This door closes the battery bay in the underside of a toy vehicle; children must not open it without a tool. Heights are from the underside, lengths forward from the opening's rear edge. The opening is 49.8 x 22.6 mm in a 1.5 mm floor. A ledge 8 mm wide reaches 1.8 mm in from the rear edge, with free space above it. Two stops, 1.35 mm up and 2.4 to 5.5 mm forward, reach 0.9 mm in from the opening's sides. In front, the opening runs on as a round-ended recess 7.4 mm wide, with a seat 3.2 mm up, round the axis of an M2 screw at 54.2 mm. The screw is 6 mm long, with a head 4 mm across and 1.6 high; its shank is waisted for a 4 mm clip that must keep it in the door. A hole in the seat, 4.8 mm across and 0.8 mm deep, makes room for the clip, and the screw's nut lies 5.8 to 7.4 mm up. The bay holds a 32 x 20 x 7 mm cell under a roof 8.9 mm up. Nothing may hang below the underside. Make 200,000 a year.

One screw is enough if the other end hooks in. I mould a flat ABS plate, 1.3 mm thick and flush with the underside, which leaves the cell a little over half a millimetre of height. It has 0.3 to 0.35 mm of clearance to the opening's edges.

At the rear a tab 7.2 mm wide reaches 0.9 mm over the ledge. The plate lies 0.05 mm under the two stops, so this end cannot be pushed in either. The plate is cut away beneath the tab to clear the ledge, and the same notch lets the mould form the tab's underside without a slide.

At the front a round-ended tongue carries the screw. It rises to meet the seat at 3.2 mm, and a well 1.9 mm deep sinks the 1.6 mm head out of reach of the floor. That leaves 1.3 mm under the head. The 2.2 mm hole passes the M2 thread but not the clip, which snaps onto the waist above, so the screw stays with the door.

The model, in build123d:

```python
"""Battery door.

The underside is at z = 3 and the opening's rear edge at x = 7; forward is -x.
"""

import math
from build123d import *

WALL, THIN = 1.5, 1.3
DRAFT = 1.0
PLAY = 0.2                        # running clearance
FLOOR_Z = 3
LANE = 11.5                       # half the opening's width, plus 0.2
BAY_X = (-42.8, 7)
BAY_LEDGE = 5.2
DOOR_SCREW = -47.2
DOOR_SEAT, DOOR_WELL, DOOR_TONGUE = FLOOR_Z + 1.9, 4.6, 6.8
CAPTIVE_D = 2


def tan(degrees):
    return math.tan(math.radians(degrees))


def inset(points, by):
    """A polygon with every side moved inward."""
    ring = [Vector(*p) for p in points]
    turn = math.copysign(1, sum(a.cross(b).Z for a, b in zip(ring, ring[1:] + ring[:1])))
    inward = [Vector(0, 0, turn).cross((b - a).normalized()) for a, b in zip(ring, ring[1:] + ring[:1])]
    return [tuple(p + (m + n) * (by / (1 + m.dot(n))))[:2] for p, m, n in zip(ring, inward[-1:] + inward, inward)]


def drafted(points, z0, z1, lean=DRAFT):
    """A polygon at z0, drawn to z1 with its walls leaning in."""
    ends = ((points, z0), (inset(points, abs(z1 - z0) * tan(lean)), z1))
    low, high = ([Vector(x, y, z) for x, y in ring] for ring, z in ends)
    sides = [[low[k - 1], low[k], high[k], high[k - 1]] for k in range(len(low))]
    return Solid(Shell([Face(Wire.make_polygon(corners)) for corners in (low, high, *sides)])).fix()


def pad(x0, x1, y0, y1, z0, z1, lean=DRAFT):
    return drafted([(x0, y0), (x1, y0), (x1, y1), (x0, y1)], z0, z1, lean)


def post(x, y, d, z0, z1, lean=0.0):
    """A round post or hole, d across at z0, that narrows toward z1."""
    base, length = Plane((x, y, z0), z_dir=(0, 0, z1 - z0)), abs(z1 - z0)
    return Solid.make_cone(d / 2, d / 2 - length * tan(lean), length, base) if lean else Solid.make_cylinder(d / 2, length, base)


def across(side_view, y0, y1):
    return Solid.extrude(Face(Wire.make_polygon([(x, y0, z) for x, z in side_view])), (0, y1 - y0, 0))


def door_tongue(d, z0, z1, lean):
    """The round-ended tongue that carries the door's screw ahead of the bay."""
    return post(DOOR_SCREW, 0, d, z0, z1, lean) + pad(DOOR_SCREW - 0.3, BAY_X[0] + 0.5, 0.1 - d / 2, d / 2 - 0.1, z0, z1, lean)


def door_well():
    return post(DOOR_SCREW, 0, DOOR_WELL, FLOOR_Z, DOOR_SEAT, DRAFT)


top, pad_top = FLOOR_Z + THIN, DOOR_SEAT + THIN
with BuildPart() as door:
    add(pad(BAY_X[0] + 0.35, BAY_X[1] - 0.35, -LANE + 0.5, LANE - 0.5, FLOOR_Z, top, 0))
    add(pad(BAY_LEDGE - 0.3, BAY_X[1], -4.3, 4.3, FLOOR_Z, top, 0), mode=Mode.SUBTRACT)
    tab = FLOOR_Z + WALL + 0.05
    add(across([(BAY_LEDGE - 1.5, top), (BAY_LEDGE - 0.3, top), (BAY_LEDGE - 0.3, tab), (BAY_LEDGE + 0.9, tab),
                (BAY_LEDGE + 0.9, tab + 1), (BAY_LEDGE - 1.3, tab + 1.1)], -3.6, 3.6))
    add([door_tongue(DOOR_TONGUE, FLOOR_Z, top, 0), post(DOOR_SCREW, 0, DOOR_TONGUE, top, pad_top, DRAFT)])
    add([door_well(), post(DOOR_SCREW, 0, CAPTIVE_D + PLAY, FLOOR_Z, pad_top)], mode=Mode.SUBTRACT)

result = door.part
```
